A rover's arm swings up and down at its shoulder on a pair of these, one from each side of the arm tube.

Measured from the tube's middle, along the pivot:
- The tube is stainless, 20 mm outside with a 1 mm wall, and has a 10 mm hole through both walls.
- It hangs in a fork whose inner faces are 19.5 mm to either side.
- A steel sleeve, 6.94 mm outside, is clamped between those faces and stands still.
- The pair must keep the tube central in the fork, and turn freely.
- The pivot carries up to 90 N across its axis. It swings through 30° at about 5° a second.
- No lubrication, some sand dust.
- Four a year.

Slow swinging on steel without oil suits acetal, and it turns cleanly from bar. A bought flanged bush would leave most of the gap to the fork open and need a loose spacer, so I put bearing and spacer in one piece.

The collar is 14 mm in diameter and 9.3 mm long. It reaches from the tube's side at 10 mm to 19.3 mm, which leaves 0.2 mm of play at each fork face. The spigot is 10.06 mm for a press fit in the 10 mm hole. It goes 9 mm in, so the pair stop 2 mm apart inside the tube.

The bore is drilled 6.8 mm, right through all 18.3 mm. Made to 7 mm before pressing, it might bind: the press fit can close it by about its own 0.06 mm, and the sleeve has only 7 - 6.94 = 0.06 mm of room. So ream the pair to 7 mm in one pass once both are in the tube. The tube's 1 mm walls would be a poor bearing. Here the pressure is 90/(2 x 18.3 x 7) = 0.35 MPa, which is very little for acetal.

The part in build123d (millimetres):

```python
"""Shoulder bush. z = 0 is the collar's face next to the fork, 19.3 mm from the tube's middle, and z runs inward along the pivot."""

from typing import NamedTuple
from build123d import *

END_PLAY = 0.1
ARM_D = 20
ARM_R = ARM_D / 2
FORK_GAP = 39
ARM_SLEEVE_D, ARM_BUSH_D, ARM_BUSH_FLANGE = 7, 10, 14
ARM_BUSH_DRILL = ARM_SLEEVE_D - 0.2  # the pair are reamed to ARM_SLEEVE_D once both are pressed into the tube


class Round(NamedTuple):
    """A turned piece about z. outside: (diameter, from, to) in rising z; a cone joins two that stand apart. inside: the same for its bores."""
    outside: tuple
    inside: tuple = ()
    edge: float = 0.3


def arm_bush(gap):
    shoulder = gap / 2 - ARM_R - 2 * END_PLAY
    return Round(((ARM_BUSH_FLANGE, 0, shoulder), (ARM_BUSH_D + 0.06, shoulder, shoulder + 9)), ((ARM_BUSH_DRILL, 0, shoulder + 9),))


SHOULDER_BUSH = arm_bush(FORK_GAP)


def rod(d, start, end, mode=Mode.ADD):
    axis = Vector(end) - Vector(start)
    with Locations(Plane(start, z_dir=axis)):
        Cylinder(d / 2, axis.length, align=(Align.CENTER, Align.CENTER, Align.MIN), mode=mode)


def bore(d, start, end):
    rod(d, start, end, Mode.SUBTRACT)


def polygon(points, mode=Mode.ADD):
    turning = sum(a[0] * b[1] - b[0] * a[1] for a, b in zip(points, [*points[1:], points[0]]))
    Polygon(*(points if turning > 0 else points[::-1]), align=None, mode=mode)


size = SHOULDER_BUSH

(first, low, _), (last, _, high), edge = size.outside[0], size.outside[-1], size.edge
steps = [(d / 2, z) for d, *span in size.outside for z in span]
with BuildPart() as part:
    with BuildSketch(Plane.XZ):
        polygon([(0, low), (first / 2 - edge, low), (first / 2, low + edge), *steps[1:-1], (last / 2, high - edge), (last / 2 - edge, high), (0, high)])
    revolve(axis=Axis.Z)
    for d, start, end in size.inside:
        bore(d, (0, 0, start), (0, 0, end))

result = part.part
```
